- Closes the service opening at the back of a mobile robot, and carries the controls an operator uses there.
- Datum: centre of the opening, seen from behind, x to the right and y up.
- Opening: 290 × 170 mm in 1.5 mm sheet. Six M4 threads stand round it at x = −155, 0 and 155 mm, y = ±95 mm.
- Main switch at (−60, 25): its spindle needs a 12 mm hole, and its four M4 screws lie on a 48 mm square.
- Charge socket at (70, −45): M20 thread, with a flange behind and a nut in front.
- A warning buzzer behind (120, 61) must be heard outside, but fingers mustn't get in.
- Hands touch the edges whenever it is taken off. Dry rooms; 20 a year.

A flat plate is enough here, because the sheet round the opening holds it on all sides. I laser-cut it from 2 mm 5052 and powder coat it. The laser leaves the edges square and too sharp for the hands, so the outline has a chamfer of 0.3 mm on both sides, cut before the coating.

It measures 330 × 210 mm, a lap of 20 mm all round, with the six screws in the middle of that lap. Their holes are 5 mm for M4, so small errors between two sheets don't matter.

The switch gets a 12 mm hole and four of 4.5 mm. The socket gets 20.2 mm.

For the buzzer I cut 37 holes of 4.5 mm in three rings round a middle one, 7 mm from ring to ring. They open 37 × 15.9 = 588 mm² for the sound, and each is too small for a finger. The pattern is 46.5 mm across, so it stays within the opening and isn't covered by the sheet behind the lap.

CAD program (build123d, mm):

```python
"""Rear panel. Carries the main switch and the charge socket"""

import math
from build123d import *

SHEET = 2  # deck, trays, panels and wheel plates
EDGE_BREAK = 0.3  # chamfer on the cut edges that a hand meets
CLEAR = {3: 3.4, 4: 4.5, 5: 5.5, 6: 6.6, 8: 9}  # clearance holes by thread
PANEL_W, PANEL_H, PANEL_Z, PANEL_LAP = 330, 210, 250, 20  # rear service panel
PANEL_FIXINGS = [(u * (PANEL_W - PANEL_LAP) / 2, PANEL_Z + v * (PANEL_H - PANEL_LAP) / 2) for u in (-1, 0, 1) for v in (-1, 1)]
SWITCH_AT, CHARGE_AT = (-60, 275), (70, 205)  # x, and height above the ground; the datum is at height PANEL_Z
GRILLE_AT, GRILLE_HOLE, GRILLE_PITCH = (120, 311), 4.5, 7  # opposite the buzzer
SWITCH_PITCH = 48
SWITCH_HOLE = 12
CHARGE_HOLE = 20.2


def square(x, y=None):
    """The four corners of a centred rectangle."""
    return [(i * x / 2, j * (y or x) / 2) for i in (-1, 1) for j in (-1, 1)]


def shifted(at, points):
    return [(at[0] + x, at[1] + y) for x, y in points]


def polar(radius, degrees):
    return radius * math.cos(math.radians(degrees)), radius * math.sin(math.radians(degrees))


def circle(diameter, count, start=0):
    return [polar(diameter / 2, start + 360 * k / count) for k in range(count)]


def holes(diameter, points, plane=Plane.XY):
    with BuildSketch(plane) as pattern:
        with Locations(*points):
            Circle(diameter / 2)
    return pattern.sketch


with BuildPart() as panel:
    with BuildSketch():
        RectangleRounded(PANEL_W, PANEL_H, 6)
    extrude(amount=SHEET)
    chamfer(panel.edges().filter_by(Plane.XY), EDGE_BREAK)  # the outline, on both sides
    grille = shifted(GRILLE_AT, [(0, 0)] + [at for ring in (1, 2, 3) for at in circle(2 * ring * GRILLE_PITCH, 6 * ring)])
    for diameter, points in ((CLEAR[4] + 0.5, PANEL_FIXINGS), (CLEAR[4], shifted(SWITCH_AT, square(SWITCH_PITCH))), (SWITCH_HOLE, [SWITCH_AT]),
                             (CHARGE_HOLE, [CHARGE_AT]), (GRILLE_HOLE, grille)):
        extrude(holes(diameter, shifted((0, -PANEL_Z), points)), SHEET, mode=Mode.SUBTRACT)

result = panel.part
```
